We need the long hollow cone that carries a pipette's disposable tip and houses its piston seal. Levels are below its upper face, which is clamped against a 14 mm neck.

- Holder: a 12.6 mm recess with a 9.8 mm opening, its ledge 1.5 mm down.
- Seal: a 2.8 x 1.5 mm O-ring on a sliding 2.92 mm piston, which reaches 33 mm.
- Sleeve pressed in above the O-ring: 7.86 mm across down to 2 mm, shoulder at 9 mm, 5.43 mm end at 10.2 mm.
- Tip: rim at 75 mm, bore 5.2 mm narrowing 0.07 mm per mm for 10 mm. Our taper is 4.75 mm across, 7 mm below the rim.
- Filter: 2.5 x 6 mm, protruding 1.5 mm.
- Ejector collar sliding outside: bore 8.2 mm at 13.3, 6.6 at 40.5, 5.9 at 73.1.

Picking up tips pushes with 50 N. Sample vapour, ethanol and 121 °C steam reach it. 50,000 a year.

Two seals decide this part, one at each end. At the tip, the taper is 0.04 mm larger than the bore and wedges. Below it a nose, 4.6 to 4.5 mm, runs on for 3 mm. It clears the bore by about 0.01 mm near its end, so the taper seats first, and leaves 1.05 mm of wall round the filter's 2.41 mm socket.

At the piston, a 5.55 mm chamber leaves (5.55 - 2.92) / 2 = 1.315 mm for the 1.5 mm cord, a 12% squeeze. The bore beneath narrows from 3.6 mm, still 0.15 mm clear of the piston at its lowest, which keeps the dead air small.

It is injection moulded over two polished pins that meet 62.5 mm down, so neither slender pin spans all 85 mm. The taper lies in one mould half, because a seam there could leak.

PVDF withstands the vapours and steam. At the tip's rim, 50 N on 18.8 mm² is 2.7 MPa. A crooked push also bends the cone; that is to be tested.

The model, in CadQuery:

```python
"""Tip cone, pointing down. Z = 0 is the handle's foot, 9.5 mm above the cone's upper face; FOOT is its height above the tip's lower end."""

import cadquery as cq

FOOT = 134.5
NECK_END = -9.5
TIP_L = 50
TAPER = 0.07
CONE_D, CONE_SEAT = 4.75, 7
NOSE_D, NOSE_END_D, NOSE_L = 4.6, 4.5, 3  # past the seat a nose holds the filter and guides the tip; it ends with a standard tip's socket
FILTER_D, FILTER_L, FILTER_OUT = 2.5, 6, 1.5
CONE_END = TIP_L - CONE_SEAT - NOSE_L - FOOT
SEAL_BORE = 5.55
SEAL_FLOOR = -21.3
CUP_R = 3.9
CUP_FLOOR = -18.5
CONE_FLANGE = 1.5
CONE_FLANGE_D = 12.4
PINS_MEET = -72
CONE_FLAT = 5.8

flange, seat = NECK_END - CONE_FLANGE, CONE_END + NOSE_L
socket, socket_end = FILTER_D / 2 - 0.045, CONE_END + FILTER_L - FILTER_OUT

profile = [
    (CUP_R, NECK_END), (CONE_FLANGE_D / 2, NECK_END), (CONE_FLANGE_D / 2, flange), (4.8, flange), (4.7, CUP_FLOOR), (3.4, SEAL_FLOOR - 3),
    (CONE_D / 2 + TAPER * 6, seat + 12), (CONE_D / 2, seat), (NOSE_D / 2, seat - 0.3), (NOSE_END_D / 2, CONE_END),
    (socket + 0.2, CONE_END), (socket, CONE_END + 0.4), (socket, socket_end),
    (1, socket_end), (0.8, PINS_MEET), (1.35, PINS_MEET), (1.8, SEAL_FLOOR), (SEAL_BORE / 2, SEAL_FLOOR),
    (SEAL_BORE / 2, CUP_FLOOR - 0.5), (SEAL_BORE / 2 + 0.15, CUP_FLOOR), (CUP_R - 0.08, CUP_FLOOR), (CUP_R, flange - 0.5),
]

gate_flat = cq.Workplane("YZ", origin=(CONE_FLAT, 0, NECK_END)).rect(20, 10).extrude(5)

cone = (
    cq.Workplane("XZ")
    .polyline(profile)
    .close()
    .revolve(360, (0, 0), (0, 1))
    .cut(gate_flat)
    .faces("<Z")
    .edges(cq.selectors.RadiusNthSelector(-1))
    .fillet(0.4)
)

result = cone
```
